- Job: carry one bearing journal of an armature while a belt turns it and a probe compares its copper bars to within 1 µm. A second one carries the other journal.
- Datum: axis of an 8 mm journal.
- Journals: 6 to 15 mm in diameter, steel, running directly on the part.
- It lies against the flat face of a steel upright whose head is 50 mm wide and ends 6 mm above the axis. The head has a 90° notch, 30 mm wide at the top, and two M4 threads 18 mm either side of the axis and 16 mm below it.
- Load: up to 20 N down.
- Use: 800,000 armatures a year, about 1.5 turns each. When worn it must be quick to replace.
- Surroundings: copper dust, a drop of oil daily.
- Quantity: 120 a year.

Wear decides this part. With 8 mm journals, 800,000 × 1.5 turns × 25 mm is 30 km of sliding a year on the same two lines. So it is a separate plate of O1 tool steel, laser-cut, hardened to about 60 HRC and ground on the V. Two M4 screws hold it, and the upright stays when the plate is changed.

A fixed 90° V touches the journal itself and adds no runout of its own, as a roller would. Its root lies 5.7 mm below the axis of an 8 mm journal. The flanks reach 16.5 mm from the root, and journals of 6 to 15 mm touch them 3 to 7.5 mm from it. A 2 mm hole at the root gives the grinding wheel its run-out.

The plate is 3 mm thick and 50 mm wide, like the upright's head. Its flanks stand 2.4 mm inside the upright's notch, so the softer upright never touches the shaft.

The model, in OpenSCAD:

```openscad
// V plate, standing as in use: x runs along the journal, z up.
// The journal's axis, the datum, lies at y = 0, z = WORK_H; the plate's back lies on the upright at x = UPRIGHT_FACE.

$fn = 96;

CLEARANCE = 4.5;  // M4
WORK_H = 215;
UPRIGHT_T = 12;
UPRIGHT_BACK = 7;  // x of the upright's far face
UPRIGHT_FACE = UPRIGHT_BACK - UPRIGHT_T;
UPRIGHT_TOP = 221;
HEAD_W = 50;
JOURNAL_D = 8;  // the datum's journal; the V has room for 4 to 25
VEE_T = 3;
VEE_BOTTOM = 188;
VEE_ROOT = WORK_H - JOURNAL_D / 2 * sqrt(2);  // 90 degree V
VEE_RELIEF_D = 2;
VEE_SCREWS = [for (s = [-1, 1]) [s * 18, 199]];

mouth = UPRIGHT_TOP - VEE_ROOT;

module profile() {
    difference() {
        polygon([
            [HEAD_W / 2, VEE_BOTTOM],
            [HEAD_W / 2, UPRIGHT_TOP],
            [mouth, UPRIGHT_TOP],
            [0, VEE_ROOT],
            [-mouth, UPRIGHT_TOP],
            [-HEAD_W / 2, UPRIGHT_TOP],
            [-HEAD_W / 2, VEE_BOTTOM]
        ]);
        translate([0, VEE_ROOT]) circle(d = VEE_RELIEF_D);  // run-out for the grinding wheel
        for (p = VEE_SCREWS)
            translate(p) circle(d = CLEARANCE);
    }
}

module plate() {
    translate([UPRIGHT_FACE - VEE_T, 0, 0])
        rotate([90, 0, 90])
            linear_extrude(height = VEE_T)
                profile();
}

plate();
```
